Passengers pull a carrier's door open by a hollow in its skin, wearing gloves, with up to 100 N. Nothing may stand proud of the door. Distances run from the seam where the two doors meet, and heights from the hollow's middle.

The aluminium skin is 6 mm thick. Its opening is a trapezoid, 390 high at 59 and 136 high at 256, with 40 mm corners, and cut 2 mm larger all round. Fingers pull from the seam's side. Behind the skin a stiffening bar fills the room from 15 to 45, and 60 mm of depth is free elsewhere. The piece is welded in and must keep rain out. 240 a year.

The hollow needs a closed back, an even flush rim and an undercut for the fingers. I mill it from both sides out of 6061-T6, which can be welded into the door; 240 a year would not repay a casting die.

The face fills the opening with 2 mm round it. Behind the skin a 4 mm flange reaches 10 beyond the face, so it laps the skin by 8 for the weld and stops 4 short of the stiffening bar.

Most of the recess is only 12 deep. Along the seam's side a well 44 wide goes down to 36, deep enough for gloved fingers. From it a groove, 150 long and 16 high, cuts 12 mm under the edge, and there the fingers hook in. The well's width lets a 40 mm slot cutter down to mill that groove. The wall behind the groove and the well's floor are both 4 thick, so the piece is 40 deep overall.

The part in CadQuery (millimetres):

```python
"""Handle recess. Flush with the leaf; a groove on the seam's side takes the fingers."""

import cadquery as cq

SKIN_T = 6
HANDLE_PLAN = ((59, 195), (256, 68))
HANDLE_RIM = 22
HANDLE_DEPTH = 36
FINGER_WELL, PANEL_DEPTH, RECESS_WALL = 44, 12, 4
THUMB_NOTCH, FINGER_GROOVE = (90, 10, 3), (150, 40, 16, 8)


def handle_plan(depth, grow=0, top=0):
    (near, tip), (far, shoulder) = HANDLE_PLAN
    plan = (
        cq.Workplane("XY", origin=(0, 0, top))
        .polyline([(near, -tip), (far, -shoulder), (far, shoulder), (near, tip)])
        .close()
    )
    if grow:
        plan = plan.offset2D(grow, "intersection")
    return plan.extrude(-depth).edges("|Z").fillet(40 + grow)


def finger_well(depth, grow=0):
    """The deep part of a handle's recess, on the seam's side."""
    end = HANDLE_PLAN[0][0] + HANDLE_RIM + FINGER_WELL + grow
    return (
        handle_plan(depth, grow - HANDLE_RIM)
        .intersect(cq.Workplane("XY").box(2 * end, 4 * HANDLE_PLAN[0][1], 4 * depth))
        .faces(">X")
        .edges("|Z")
        .fillet(12 + grow)
    )


floor = -HANDLE_DEPTH
finger_groove = (
    cq.Workplane("XY", origin=(HANDLE_PLAN[0][0] + 30, 0, floor + FINGER_GROOVE[3]))
    .slot2D(*FINGER_GROOVE[:2], angle=90)
    .extrude(FINGER_GROOVE[2])
)
thumb_notch = (
    cq.Workplane("XY", origin=(HANDLE_PLAN[0][0], 0, 0))
    .slot2D(*THUMB_NOTCH[:2], angle=90)
    .extrude(-THUMB_NOTCH[2])
)

result = (
    handle_plan(SKIN_T)
    .union(handle_plan(RECESS_WALL, 10, top=-SKIN_T))
    .union(handle_plan(PANEL_DEPTH + RECESS_WALL, -4))
    .union(finger_well(HANDLE_DEPTH + RECESS_WALL, 16))
    .cut(handle_plan(PANEL_DEPTH, -HANDLE_RIM))
    .cut(finger_well(HANDLE_DEPTH))
    .cut(finger_groove)
    .cut(thumb_notch)
)
```
